The back of our guide robot's base has to double as its bumper. It floats on soft mounts, moves 5 mm fore and aft and 3 mm sideways, and presses switches inside when it touches something. It must meet an obstacle before the tower above does.

Measure from the floor and the robot's centre, back towards +y. The tower's outline is 418 mm wide at y 0, sides leaning in 3°, corners 56, back at y 222 crowned to 1,500. The tower's underside is at z 277; the front base cover, which floats in the same way and can be pushed along, meets this one at y 0 with a 1 mm seam. Mounts with M4 threads face the sides at y 96, z 54 and at y 40, z 192.

A fixed service panel, 232 × 40, shows through at z 188. Two sensor beams, 10 mm across, leave at x ±143, z 253, pointing down and 30° off the vertical. Sills pass underneath: keep 15 mm clear of the floor. Yearly need: 150.

A bumper should give on its mounts and not crack, so I choose ABS, vacuum formed to 3 mm. It is light enough for soft mounts to carry, and one simple tool covers 150 a year.

The skin follows the tower's outline, but below z 64 a band stands 5 mm proud and blends back by z 78. That is as much as the cover can move, so the tower is no more than level with it at the end of the stroke. The lower edge is 20 mm above the floor, and the upper one stops 1.5 mm under the tower.

The service opening is 240 × 45, which gives the panel 4 mm at each side for 3 mm of sideways float. A 10 mm beam at 30° to the wall crosses it over about 25 mm of height, and each slot is 24 wide. The beams also splay out by 12°, so the stroke shifts the crossing sideways by 5 × tan 12° = 1.1 mm on top of the 3 mm of float, and 4 mm a side would be too little. The slot has 7 mm, which leaves room for scatter in forming and in the sensors' places.

The 5 mm stroke shifts the crossing up or down by 5 / tan 30° = 8.7 mm. A slot 32 tall would have only about 3.5 mm to spare at each end, so at full stroke its edge would cut some 5 mm into the crossing and the sensor might take the cover for the floor. Each slot therefore runs from z 230 out through the upper edge, as a closed slot would leave only about 1 mm of wall above it. Between slot and service opening 29 mm of wall remains.

Four 5.5 mm holes take M4 screws with room for forming scatter.

The part in CadQuery (millimetres):

```python
"""Rear base cover."""

import math
import cadquery as cq

HALF_W, FACE_R, CORNER_R = 209, 1500, 56
HALF_D = 222  # depth
DRAFT = 3  # the sides lean in from the seam
WALL = 3
SEAM = 0.5
COLLAR_GAP = 1.5
COVER_HOLE = 5.5
SKIRT_Z, BAND_Z, BLEND_Z, BAND_OUT = 20, 64, 78, 5
COLLAR_Z = 277
SENSOR_Z = 188
FLOOR_Z = 25
FLOOR_T = 8
COVER_Z = 213
FLOOR_TOP = FLOOR_Z + FLOOR_T
MOUNT_H = 15
LUG_H = 12
LUG_LOW_Y = 96
LUG_HIGH_Y = 40
LUG_LOW_Z, LUG_HIGH_Z = FLOOR_TOP + MOUNT_H + LUG_H / 2, COVER_Z - MOUNT_H - LUG_H / 2
DROP_X = 140
DROP_INSET = 15.5
DROP_SPLAY = 12
DROP_SLOT = (24, 60)
DROP_SLOT_Z = 230  # the slots' lower end; they run out through the upper edge
SERVICE_W = 240
SERVICE_H = 45
SERVICE_R = 11
LEAN = math.radians(DRAFT)


def on_side(way, y, z, out):
    """On the left (1) or right (-1) side: the normal points out of the skin."""
    normal = cq.Vector(way * math.cos(LEAN), math.sin(LEAN), 0)
    origin = cq.Vector(way * (HALF_W - y * math.tan(LEAN)), y, z) + normal * out
    return cq.Workplane(cq.Plane(origin, xDir=(0, 0, 1), normal=normal))


def corner(inset):
    """Where the side begins at the seam, where it meets the corner's arc, and where that meets the crowned face."""
    sin, cos, start, reach = math.sin(LEAN), math.cos(LEAN), HALF_W - inset / math.cos(LEAN), FACE_R - CORNER_R
    px, py = start - (CORNER_R - inset) * cos, FACE_R - HALF_D - (CORNER_R - inset) * sin
    along = py * cos - px * sin
    run = math.sqrt(along**2 - px**2 - py**2 + reach**2) - along
    grow = (FACE_R - inset) / reach
    return (start, 0), (start - run * sin, run * cos), ((px - run * sin) * grow, (py + run * cos) * grow + HALF_D - FACE_R)


def plan(inset, z, past=20):
    """The outline of the rear half from above, run on past the seam."""
    seam, flank, face = corner(inset)
    seam = (seam[0] + past * math.tan(LEAN), -past)
    return (
        cq.Workplane(origin=(0, 0, z))
        .moveTo(*seam)
        .lineTo(*flank)
        .radiusArc(face, inset - CORNER_R)
        .radiusArc((-face[0], face[1]), inset - FACE_R)
        .radiusArc((-flank[0], flank[1]), inset - CORNER_R)
        .lineTo(-seam[0], seam[1])
        .close()
        .val()
    )


def base_body(inset, z0, z1):
    drop = inset * math.tan(math.atan2(BAND_OUT, BLEND_Z - BAND_Z) / 2)
    levels = [(z0, inset - BAND_OUT), (BAND_Z - drop, inset - BAND_OUT), (BLEND_Z - drop, inset), (z1, inset)]
    return cq.Workplane(obj=cq.Solid.makeLoft([plan(i, z) for z, i in levels], True))


def through_wall(width, height, radius, places):
    """Cutters through the back wall, centred on each (x, z)."""
    return (
        cq.Workplane("XZ", origin=(0, HALF_D + 20, 0))
        .pushPoints(places)
        .rect(width, height)
        .extrude(80)
        .edges("|Y")
        .fillet(radius)
    )


def drop_slots():
    """(x, z) of the slots that clear the beams of the rear drop sensors over the whole stroke."""
    run = DROP_INSET - WALL / 2
    x = DROP_X + run * math.sin(math.radians(DROP_SPLAY))
    z = DROP_SLOT_Z + DROP_SLOT[1] / 2
    return [(x, z), (-x, z)]


beyond_seam = cq.Workplane(origin=(0, SEAM, 0)).box(600, 400, 1500, centered=(True, False, True))

cover = (
    base_body(0, SKIRT_Z, COLLAR_Z - COLLAR_GAP)
    .intersect(beyond_seam)
    .cut(base_body(WALL, 0, COLLAR_Z + 20))
    .cut(through_wall(SERVICE_W, SERVICE_H, SERVICE_R, [(0, SENSOR_Z)]))
    .cut(through_wall(*DROP_SLOT, 6, drop_slots()))
)

for y, z, out in (LUG_LOW_Y, LUG_LOW_Z, BAND_OUT), (LUG_HIGH_Y, LUG_HIGH_Z, 0):
    for way in (1, -1):
        cover = cover.cut(on_side(way, y, z, out).circle(COVER_HOLE / 2).extrude(8, both=True))

result = cover
```
